- Turns the drive wheel unit of a pallet vehicle about its vertical steering axis, by 90° each way.
- Datum: the steering axis.
- Driving pinion: 18 teeth, module 3, 20° pressure angle, 22 mm wide, axis 162 mm away. The centre distance can be adjusted a little at assembly.
- The gear lies between a gearbox flange and a bearing's inner ring, 20 mm apart.
- Gearbox neck through the middle: 119.85 mm diameter.
- Eight M8 screws pass from the bearing ring into the gearbox, on a radius of 73 mm, evenly spaced from 22.5°.
- The bearing's outer ring, 240 mm across, stands still 3 mm above the gear.
- Peak steering torque: 200 N m at 45°/s or less.
- Under the vehicle, with floor dust.
- 40 a year.

The pinion and the centre distance fix the teeth: 2 × 162 / 3 − 18 = 90, a ratio of 5:1. The pitch circle is 270 mm and the tips reach 276.

At 200 N m the tooth force is 200 / 0.135 = 1480 N. Over a 20 mm face at module 3 that bends the teeth at about 55 MPa, so plain C45 is strong enough. The blank is turned, and the teeth are hobbed, which needs no special tool for module 3. Each tooth is 0.2 mm thinner than nominal, to leave play in the mesh.

Only about half the teeth ever work, but hobbing cuts the full circle anyway. As the screw pattern repeats, a worn gear can be turned by half a turn to fresh teeth.

The gear fills the 20 mm gap and is clamped by the bearing's own screws through eight 9 mm holes. Its 120 mm bore centres on the gearbox neck with 0.15 mm of play.

CAD program (build123d, mm):

```python
"""Ring gear."""

import math
from build123d import *

Z = Vector(0, 0, 1)
SIDES = (-1, 1)
CLEAR = {3: 3.4, 4: 4.5, 5: 5.5, 6: 6.6, 8: 9, 10: 11, 12: 13.5}
MODULE = 3
RING_TEETH = 90
BACKLASH = 0.2
RING_T = 20
SLEW_D = 120
SLEW_INNER_R = 73


def ring(radius, count, start=0):
    return [polar(radius, start + k * 360 / count) for k in range(count)]


def polar(radius, angle):
    return (radius * math.cos(math.radians(angle)), radius * math.sin(math.radians(angle)))


def gear_section(teeth):
    """Spur gear of 20 degrees, with a tooth on +x."""
    pressure, pitch = math.radians(20), MODULE * teeth / 2
    base, root, tip = pitch * math.cos(pressure), pitch - 1.25 * MODULE, pitch + MODULE
    involute = lambda r: math.tan(math.acos(min(base / r, 1))) - math.acos(min(base / r, 1))
    half = lambda r: math.degrees((math.pi * MODULE / 2 - BACKLASH) / 2 / pitch + involute(pitch) - involute(r))
    start = max(base, root)
    radii = [start + (tip - start) * f for f in (0, 0.1, 0.3, 0.55, 0.8, 1)]
    with BuildSketch() as section:
        with BuildLine():
            for middle in (k * 360 / teeth for k in range(teeth)):
                for s in SIDES:
                    Spline(*[polar(r, middle + s * half(r)) for r in radii])
                    if start > root:
                        Line(polar(root, middle + s * half(start)), polar(start, middle + s * half(start)))
                RadiusArc(polar(tip, middle - half(tip)), polar(tip, middle + half(tip)), -tip)
                RadiusArc(polar(root, middle + half(start)), polar(root, middle + 360 / teeth - half(start)), -root)
        make_face()
    return section.sketch


RING_BOLTS = ring(SLEW_INNER_R, 8, 22.5)

with BuildPart() as gear:
    extrude(gear_section(RING_TEETH), RING_T, dir=Z)
    Hole(SLEW_D / 2)
    with Locations(RING_BOLTS):
        Hole(CLEAR[8] / 2)

result = gear.part
```
